A plank for the sitter's feet, across the front legs of a tall folding chair. It turns on a bolt at the inner leg and lands on a support at the outer one.

Datum: the bolt's axis at the middle of the inner leg; "along" is toward the support, "forward" along the bolt.
- Flat underside 15.5 mm from the axis.
- Pivot bracket under it: fixings 68 mm forward, 21 mm either side of the bolt.
- Catch bracket: fixings 86 mm forward, at 197 and 213 mm along. The support is at 205 mm.
- A 9 mm coil spring stands 13 mm up into the plank, 60 mm forward and 227 mm along.
- Outer leg behind: stay 42 mm forward at 150 mm along, 47 mm from 205.
- Tread at least 350 mm long, overhanging both supports, and 80 mm wide near the bolt.
- 500 N anywhere along it.
- Light, black; 6,000 a year.

The plank is wide at one end and narrow at the other, but an extrusion has one section. So I put the strength in a part that is never cut: a box of 58 x 15 mm with 2 mm walls and a web. Behind it runs a plain lip, 4 mm thick, which widens the tread to 90 mm.

The lip is milled away in a smooth S-curve where the outer leg passes, leaving 59 mm at the narrow end. The cut never opens the box.

It is sawn from 6061-T6 to 392 mm: 94 mm beyond the bolt on one side, 93 mm beyond the support on the other. 500 N at the tip gives 46 Nm over the support, about 35 MPa there.

The hollow also houses the catch spring, through a 10 mm hole in the underside. Four 5 mm holes in the same wall take blind rivets for both brackets, since the inside can't be reached.

The model, in CadQuery:

```python
"""Footrest, standing on end: x is forward along the bolt, z along the plank, and the tread faces -y."""

from math import acos, cos, sin
import cadquery as cq

LINK_T = 3
KNEE_PLAY = 0.3
RIVET_HOLE = 5
REST_WIDE_X, REST_NARROW_X, REST_FRONT_X, REST_TAIL, REST_TIP = 17, 48, 107, -94, 298
SWEEP_Z, SWEEP_R, SWEEP_BLEND = 205, 300, 60
REST_BOX_W, REST_T, REST_WALL, REST_R, REST_LIP_T, REST_OFF = 58, 15, 2, 3, 4, 15.5  # section
REST_RIVETS = [(68, z) for z in (-21, 21)]
CATCH_X = 62
CATCH_Z = 205
CATCH_RIVETS = [(x, 24) for x in (-8, 8)]
PIP_X = 22
SPRING_D = 9
HOOK_Z = -KNEE_PLAY - LINK_T
SPRING = (CATCH_X + HOOK_Z + LINK_T / 2, CATCH_Z + PIP_X)  # (x, z)

REST_LENGTH = REST_TIP - REST_TAIL
REST_BOX_AT = (REST_FRONT_X - REST_BOX_W / 2, -REST_OFF - REST_T / 2, REST_TAIL)


def rest_voids():
    """Two cells, with a web between them."""
    w = (REST_BOX_W - 3 * REST_WALL) / 2
    return (
        cq.Workplane("XY", origin=REST_BOX_AT)
        .rarray(w + REST_WALL, 1, 2, 1)
        .rect(w, REST_T - 2 * REST_WALL)
        .extrude(REST_LENGTH)
        .edges("|Z")
        .fillet(REST_R - REST_WALL)
    )


def rest_plank():
    box = (
        cq.Workplane("XY", origin=REST_BOX_AT)
        .rect(REST_BOX_W, REST_T)
        .extrude(REST_LENGTH)
        .edges("|Z")
        .fillet(REST_R)
    )
    lip = (
        cq.Workplane("XY", origin=(REST_WIDE_X, -REST_OFF - REST_T, REST_TAIL))
        .rect(REST_BOX_AT[0] - REST_WIDE_X, REST_LIP_T, centered=False)
        .extrude(REST_LENGTH)
        .edges("|Z and <X")
        .fillet(1)
    )
    return box.union(lip).cut(rest_voids())


def rest_sweep():
    """The S-curve from the narrow edge to the wide one: its start, the point where it turns, and its end (x, z)."""
    turn = acos(1 - (REST_NARROW_X - REST_WIDE_X) / (SWEEP_R + SWEEP_BLEND))
    return [(REST_NARROW_X - r * (1 - cos(turn)), SWEEP_Z - r * sin(turn)) for r in (0, SWEEP_R, SWEEP_R + SWEEP_BLEND)]


def rest_holes(spots, d):
    """In the underside, through one wall."""
    return (
        cq.Workplane("XZ", origin=(0, 1 - REST_OFF, 0))
        .pushPoints(spots)
        .circle(d / 2)
        .extrude(REST_WALL + 3)
    )


start, turn, finish = rest_sweep()
sweep = (
    cq.Workplane("XZ")
    .moveTo(0, REST_TIP)
    .lineTo(REST_NARROW_X, REST_TIP)
    .lineTo(*start)
    .tangentArcPoint(turn, relative=False)
    .tangentArcPoint(finish, relative=False)
    .lineTo(0, finish[1])
    .close()
    .extrude(REST_OFF + REST_T)
)

# for the rivets of both brackets
rivets = [*REST_RIVETS, *((CATCH_X + z, CATCH_Z + x) for x, z in CATCH_RIVETS)]

result = (
    rest_plank()
    .cut(sweep)
    .cut(rest_holes(rivets, RIVET_HOLE))
    .cut(rest_holes([SPRING], SPRING_D + 1))
)
```
